In a hand-tightened pipe joint, the turning nut would drag and twist the rubber seal that it presses. A part is needed between the two.

- Rubber seal: a flat end face, 40 mm inside and 44.6 mm outside.
- Nut: a flat lip with a 41.2 mm hole, inside a 45 mm bore. There are 1.5 mm between lip and seal when the joint is done up.
- A 40 mm pipe passes through the middle.
- The part must stay still on the rubber while the nut turns on it. Nothing on its rim may rub in the nut's bore.
- It is wet, with water up to 95 °C.
- 50,000 a year; a moulded part may keep a gate stub of up to 0.5 mm.

Wet polypropylene slides on the nut far more easily than rubber does, so the nut turns and the seal doesn't. The ring is injection moulded, a plain washer 1.5 mm thick throughout.

It is 40.8 mm inside, clear of the pipe by 0.4 mm all round, and 44.6 mm outside, which covers the seal's face and leaves 0.2 mm to the nut's bore. The nut's lip bears on it over a width of 1.7 mm.

A gate stub on the round rim would bridge that 0.2 mm and drag the ring round. So the rim has one flat, 0.5 mm deep, for the gate. The flat is 0.7 mm from the bore, and a 0.5 mm stub stays clear.

The model, in FreeCAD:

```python
"""Slip ring."""

import FreeCAD as App
import Part
from FreeCAD import Vector

PIPE_R = 20  # DN40 drain pipe
PLAY = 0.2
WEDGE_R = 22.3
SLIP_T = 1.5
GATE_FLAT = WEDGE_R - 0.5  # the slip ring is gated on a flat, so the stub clears the nut's bore


def ring(inner, outer, height):
    return Part.makeCylinder(outer, height).cut(Part.makeCylinder(inner, height))


gate = Part.makeBox(
    WEDGE_R, 2 * WEDGE_R, 4 * SLIP_T, Vector(GATE_FLAT, -WEDGE_R, -2 * SLIP_T)
)
slip_ring = ring(PIPE_R + 2 * PLAY, WEDGE_R, SLIP_T).cut(gate)

result = slip_ring
Part.show(result)
```
